With a screwdriver the user turns this dial through 218° to set an overload relay's trip current, and it must lift a flat spring finger evenly from 0.6 to 3.0 mm to the right of its axis, against 4 N or more by estimate. Depths count from the case's front face: a 6.8 mm hole through a 1.6 mm wall, a stop lug on the right from 1.7 to 2.8 mm that spans 70° and starts 3.45 mm from the axis, a bearing slot 6.4 mm wide from 3.9 to 5.1 mm, a 6.3 mm half-bearing on the left from 5.8 to 7.1 mm, and the finger from 7.4 mm on. A brake spring touches it from below, 3.1 mm from the axis, at 5.4 to 7.1 mm; a second dial turns 10.2 mm lower, and 50,000 are needed yearly.

An even scale needs a cam that lifts the flat finger by the same amount for every degree. An involute does that: 2.4 mm over 218°, or 0.63 mm per radian. At 4 N the finger then turns the dial back with 4 × 0.63 = 2.5 N mm at any setting.

The dial is injection moulded in PA6 V0, with all its steps round one axis. A 6.2 mm hub runs in the slot and lies against the half-bearing, which takes the finger's push right beside the cam.

A sector of 72° works against the 70° lug, and 360 - 70 - 72 leaves the 218° of travel. Its radius of 4.45 mm also keeps the dial from coming out through the 6.8 mm hole, and leaves 1.3 mm to an equal sector on the dial below. A 7.6 mm flange stops it from moving back.

The slot for the screwdriver is an arrow, 1 mm wide and 1.4 mm deep, so it shows the setting too.

The part in build123d (millimetres):

```python
"""Current dial."""

from math import cos, radians, sin
from build123d import *

DRAFT = 0.55
DIAL_D = 6.6
HUB_D = 6.2
DIAL_TURN = 218
CAM_LOW = 0.6
CAM_RISE = 2.4
STOP_ANGLE, SECTOR_R, SECTOR_Y, JOURNAL_Y, CAM_Y = 35, 4.45, (1.7, 2.9), (3.7, 5.3), (7.1, 9.1)


def step(start, length, angle):
    return start[0] + length * cos(radians(angle)), start[1] + length * sin(radians(angle))


def disc(at, d):
    with BuildSketch(mode=Mode.PRIVATE) as sketch, Locations(at):
        Circle(d / 2)
    return sketch.sketch


def pad(axis, start, end, outline, taper=DRAFT, mode=Mode.ADD):
    """Sketches an outline across an axis and extrudes it from start to end, narrowing by the draft."""
    plane, way = {"x": (Plane.YZ, 1), "y": (Plane.XZ, -1), "z": (Plane.XY, 1)}[axis]
    plane, depth = plane.offset(way * start), way * (end - start)
    with BuildPart(mode=Mode.PRIVATE) as feature:
        with BuildSketch(plane):
            Polygon(*outline, align=None) if isinstance(outline, list) else add(outline)
        extrude(amount=depth)
        if taper:
            draft(feature.faces() - feature.faces().filter_by(plane), plane, taper if depth > 0 else -taper)
    add(feature.part, mode=mode)


def pocket(axis, start, end, outline, taper=DRAFT):
    pad(axis, start, end, outline, taper, Mode.SUBTRACT)


def dial_head(arrow, turn):
    """A head with an arrow-shaped slot, a sector that stops on the cover's lug, a flange and a journal."""
    pad("y", SECTOR_Y[1], -0.2, disc((0, 0), DIAL_D), 0)
    with BuildSketch(mode=Mode.PRIVATE) as sector:
        with BuildLine():
            rim = CenterArc((0, 0), SECTOR_R, STOP_ANGLE, 360 - 2 * STOP_ANGLE - turn)
            Polyline(rim @ 1, (0, 0), rim @ 0)
        make_face()
    pad("y", *SECTOR_Y, sector.sketch, 0)
    pad("y", SECTOR_Y[1], JOURNAL_Y[0], disc((0, 0), 7.6), 0)
    pad("y", *JOURNAL_Y, disc((0, 0), HUB_D), 0)
    outline = [(-2.6, -0.5), (0.8, -0.5), (0.8, -1.5), (2.7, 0), (0.8, 1.5), (0.8, 0.5), (-2.6, 0.5)]
    pocket("y", -0.2, 1.2, [step(step((0, 0), u, arrow), v, arrow + 90) for u, v in outline], 0)


lead = CAM_RISE / radians(DIAL_TURN)
with BuildPart() as dial:
    dial_head(0, DIAL_TURN)
    for z in (-2.1, 2.1):
        pocket("y", -0.2, 0.4, disc((-0.1, z), 0.8), 0)
    pad("y", JOURNAL_Y[1], CAM_Y[0], disc((0, 0), HUB_D), 0)
    with BuildSketch(mode=Mode.PRIVATE) as cam:  # an involute: it rises evenly over the whole scale
        with BuildLine():
            rise = Spline(*[step(step((0, 0), CAM_LOW + lead * radians(a), -a), lead, -a - 90) for a in range(DIAL_TURN, -20, -19)])
            ThreePointArc(rise @ 1, (0.1, 1.3), rise @ 0)
        make_face()
    pad("y", *CAM_Y, cam.sketch, 0)
    pocket("y", CAM_Y[1], 4.3, disc((-1, 0.3), 1.6))

result = dial.part
```
